In a strain wave gear of 101:1, this fixed toothed member takes 102 N m at peak while a cam springs it oval twice a turn, at up to 5,960 rpm, in grease. Measured forward from the housing's face, it is centred on a 74.995 mm pilot 2.5 mm high, and in front it centres a 90 mm bearing ring that starts at 3 mm and has a 77 H6 bore 3 mm deep; twelve M3 screws on 84 mm clamp it between the two. An O-ring of 77×1 bears on each side. The cam's ball bearing, 49 mm outside and 8 mm wide, sits from 19.5 to 27.5 mm and lifts the wall by 0.255 mm. The mating ring has 202 teeth of module 0.25, a 50.74 mm tip circle and stands from 20.5 to 28.5 mm. Production is 400 a year.

Two jobs conflict: the tube must bend easily yet carry the torque. A 0.3 mm wall on a 49 mm bore shears with 102 / (2π × 0.02465² × 0.0003) = 89 MPa. A diaphragm, also 0.3 mm thick, joins it to a stiff 3 mm brim for the screws.

The material is alloy steel 42CrMo4. Bore and brim are turned while the piece is still thick, with the brim's two pilots in one chucking. Tube and diaphragm are then thinned on a mandrel that backs both. The brim blocks a cutter's way through, so the 200 teeth are shaped from the free end and run out on the tube. Shot peening then helps against fatigue.

The teeth are 0.4 mm high with fully round roots of 0.17 mm radius, over a 0.5 mm wall. A sprung tube opens like a cone toward its rim. The teeth therefore sink by 0.06 mm from the balls' plane to the rim and mesh evenly. Their tips are relieved at the rear.

The part in build123d (millimetres):

```python
"""Flexspline. Drawn round, as it is made; the wave generator springs its toothed end oval by 0.255 mm."""

import math
from build123d import *

BREAK = 0.3  # small edges
GEAR_PLAY = 0.005
CLEAR = {2.5: 2.9, 3: 3.4}
BRIM_T = 3
RING_D = 90
RING_PCD = 84
RING_SCREWS = 12
MODULE, FLEX_TEETH, SPLINE_TEETH = 0.25, 200, 202
FLEX_FLANK, FLEX_ROOT_R, TOOTH_H = 20, 0.17, 0.4  # a flank's angle to the middle of its tooth space
WAVE = MODULE * (SPLINE_TEETH - FLEX_TEETH) / 2  # the flexspline's lift that the teeth are laid out for, in the plane of the balls
FLEX_ROOT_D = MODULE * FLEX_TEETH
FLEX_TIP_D = FLEX_ROOT_D + 2 * TOOTH_H
FLEX_BORE, FLEX_WALL, DIAPHRAGM_T, FLEX_CORNER, FLEX_LEAD_IN = 49, 0.3, 0.3, 1, 0.15
Z_FLEX_RIM, FLEX_TOOTH_W, FLEX_RUN_OUT = 28, 8.5, 1.5
TIP_RELIEF = 0.15  # off the tips at the teeth's rear end, where the smaller wave lifts them out of mesh too late
BRIM_BORE, BRIM_PILOT_D, BRIM_PILOT_L = 75, 77, 2
CAM_ANGLE = 90
WAVE_BEARING_W = 8
Z_WAVE_BEARING = Z_FLEX_RIM - 0.5 - WAVE_BEARING_W
Z_BALLS = Z_WAVE_BEARING + WAVE_BEARING_W / 2
FLEX_TUBE_D = FLEX_BORE + 2 * FLEX_WALL
Z_DIAPHRAGM = BRIM_T + BRIM_PILOT_L
Z_FLEX_TEETH = Z_FLEX_RIM - FLEX_TOOTH_W
LEAD_RELIEF = WAVE * (Z_FLEX_RIM - Z_BALLS) / (Z_BALLS - Z_DIAPHRAGM + DIAPHRAGM_T / 2)
FLEX_OUTSIDE = [
    (FLEX_TIP_D - 2 * LEAD_RELIEF, Z_FLEX_RIM, BREAK), (FLEX_TIP_D, Z_BALLS), (FLEX_TIP_D - 2 * TIP_RELIEF, Z_FLEX_TEETH + FLEX_RUN_OUT),
    (FLEX_TUBE_D, Z_FLEX_TEETH), (FLEX_TUBE_D, Z_DIAPHRAGM, -FLEX_CORNER),
    (BRIM_PILOT_D - GEAR_PLAY, Z_DIAPHRAGM, BREAK), (BRIM_PILOT_D - GEAR_PLAY, BRIM_T), (RING_D, BRIM_T, BREAK), (RING_D, 0, BREAK)]
FLEX_INSIDE = [(FLEX_BORE, Z_FLEX_RIM, FLEX_LEAD_IN), (FLEX_BORE, Z_DIAPHRAGM - DIAPHRAGM_T, -FLEX_CORNER - FLEX_WALL), (BRIM_BORE, Z_DIAPHRAGM - DIAPHRAGM_T, -0.8), (BRIM_BORE, 0, BREAK)]
HIGH = (Align.CENTER, Align.CENTER, Align.MAX)


def polar(radius, angle):
    return radius * math.cos(math.radians(angle)), radius * math.sin(math.radians(angle))


def bolt_circle(pcd, count, angle=0):
    return [polar(pcd / 2, angle + 360 * k / count) for k in range(count)]


def section(outside, inside=(), grooves=()):
    """Half section of a turned piece, for a revolve about Z."""
    points = [*outside, *reversed(inside)]
    with BuildSketch(Plane.XZ) as sketch:
        Polygon(*[(d / 2, z) for d, z, *_ in points], align=None)
        for d, z, edge in (p for p in points if len(p) == 3):
            corner = sketch.vertices().sort_by_distance((d / 2, z, 0))[0]
            if edge > 0:
                chamfer(corner, edge)
            else:
                fillet(corner, -edge)
        for root, front, width in grooves:
            with Locations((root / 2, front)):
                Rectangle(2, width, align=(Align.MIN, Align.MAX), mode=Mode.SUBTRACT)
    return sketch.sketch


def front(z, places):
    """Places on a face that looks toward the output."""
    return [Pos(x, y, z) for x, y in places]


def tooth_space(root_d, root_r, flank, side):
    """One tooth space on +X: its mouth, the end of its round root, the root's middle, and back. side is 1 on an outer, -1 on an inner gear."""
    a, depth = math.radians(flank), 1.5 * TOOTH_H
    half = [(h, (root_r + (h - root_r) * math.sin(a)) / math.cos(a)) for h in (depth, root_r * (1 - math.sin(a)))]
    return [(root_d / 2 + side * h, y) for h, y in (*half, (0, 0), *((h, -y) for h, y in half[::-1]))]


def space_sketch(space, z=0, sunk=0):
    with BuildSketch(Plane.XY.offset(z).shift_origin((-sunk, 0, z))) as sketch:
        with BuildLine():
            ThreePointArc(*space[1:4])
            Polyline(space[3], space[4], space[0], space[1])
        make_face()
    return sketch.sketch


FLEX_SPACE = tooth_space(FLEX_ROOT_D, FLEX_ROOT_R, FLEX_FLANK, 1)
FLEX_SPACE_ANGLE = CAM_ANGLE + 180 / FLEX_TEETH
RING_HOLES = bolt_circle(RING_PCD, RING_SCREWS)

with BuildPart() as space:
    loft([space_sketch(FLEX_SPACE, z, sunk).face() for z, sunk in ((Z_FLEX_TEETH, 0), (Z_BALLS, 0), (Z_FLEX_RIM, LEAD_RELIEF))], ruled=True)
with BuildPart() as flexspline:
    revolve(section(FLEX_OUTSIDE, FLEX_INSIDE), Axis.Z)
    with PolarLocations(0, FLEX_TEETH, FLEX_SPACE_ANGLE):
        add(space.part, mode=Mode.SUBTRACT)
    with Locations(front(BRIM_T, RING_HOLES)):
        Cylinder(CLEAR[3] / 2, BRIM_T, align=HIGH, mode=Mode.SUBTRACT)

result = flexspline.part
```
